- What it does: closes the top of a 790 mm wide opening in a machine column's front, and shows the maker's name plate.
- Behind it, sliding cover plates rise and fall, 3 mm behind the front face of their two guides.
- Those guides have M6 threads 520 mm to either side of the middle, 50 and 470 mm below the column's cap.
- The cap's front stands 25 mm ahead of the guides' face, and the panel should be flush with it.
- The name plate, 740 x 430 mm, is bonded on and needs a flat field.
- Room to the left ends 630 mm from the middle.
- Load: only its own weight and the plate's, in coolant mist.
- One per machine, 12 machines a year.

One folded sheet does all of this. It is 2 mm DC01, laser-cut, folded four times and painted, so twelve a year need no tool and no weld.

The section is a shallow hat. Two wings, 65 mm wide, lie on the guides and take the four M6 screws. Two returns bring the front forward until its face stands 25 mm ahead of the guides, flush with the cap. They also stiffen the sheet along its full height.

The front field is 960 mm wide and 518 mm high. The name plate keeps 110 mm to the folds at each side, clear of their radii.

Overall width is 1,090 mm, inside the room on the left. Nothing reaches behind the guides' face, so the sliding plates pass freely. Top and bottom stay open, and the top edge stops 2 mm below the cap.

The model, in FreeCAD:

```python
"""Sign panel.

x = 0 is the middle of the opening and y = 0 the guides' face, with -y to the front.
z counts up from the floor of the machine's pit; the cap's underside lies at COLUMN_TOP.
"""

import FreeCAD as App
import Part
from FreeCAD import Vector

CLEARANCE = 6.6
FLOOR = 1000  # hall floor above the pit's floor
COLUMN_TOP = FLOOR + 5720
FRONT_Y = -25
SIGN_W = 1090
SIGN_Z = 6200


def bend(shape, corners, radius):
    """Rounds the upright edges at the corners (x, y)."""
    edges = [
        e for e in shape.Edges
        if e.BoundBox.ZLength > 1
        and any(abs(e.CenterOfMass.x - x) < 0.01 and abs(e.CenterOfMass.y - y) < 0.01 for x, y in corners)
    ]
    return shape.makeFillet(radius, edges)


t = 2
edge, step_in = SIGN_W / 2, SIGN_W / 2 - 65
path = [(-edge, -2), (-step_in, -2), (-step_in, FRONT_Y), (step_in, FRONT_Y), (step_in, -2), (edge, -2)]

# The metal lies left of the path; bends have an inside radius of 1.5 t.
wall = step_in - t
far = [(-edge, 0), (-wall, 0), (-wall, FRONT_Y + t), (wall, FRONT_Y + t), (wall, 0), (edge, 0)]
points = [Vector(x, y, SIGN_Z) for x, y in path + far[::-1]]
section = Part.Face(Part.makePolygon(points + points[:1]))
panel = section.extrude(Vector(0, 0, COLUMN_TOP - 2 - SIGN_Z))

panel = bend(panel, [path[1], path[4], far[2], far[3]], 1.5 * t)
panel = bend(panel, [far[1], far[4], path[2], path[3]], 2.5 * t)

holes = [
    Part.makeCylinder(CLEARANCE / 2, t + 2, Vector(x, -t - 1, z), Vector(0, 1, 0))
    for x in (-520, 520)
    for z in (SIGN_Z + 50, COLUMN_TOP - 50)
]

result = panel.cut(holes)
Part.show(result)
```
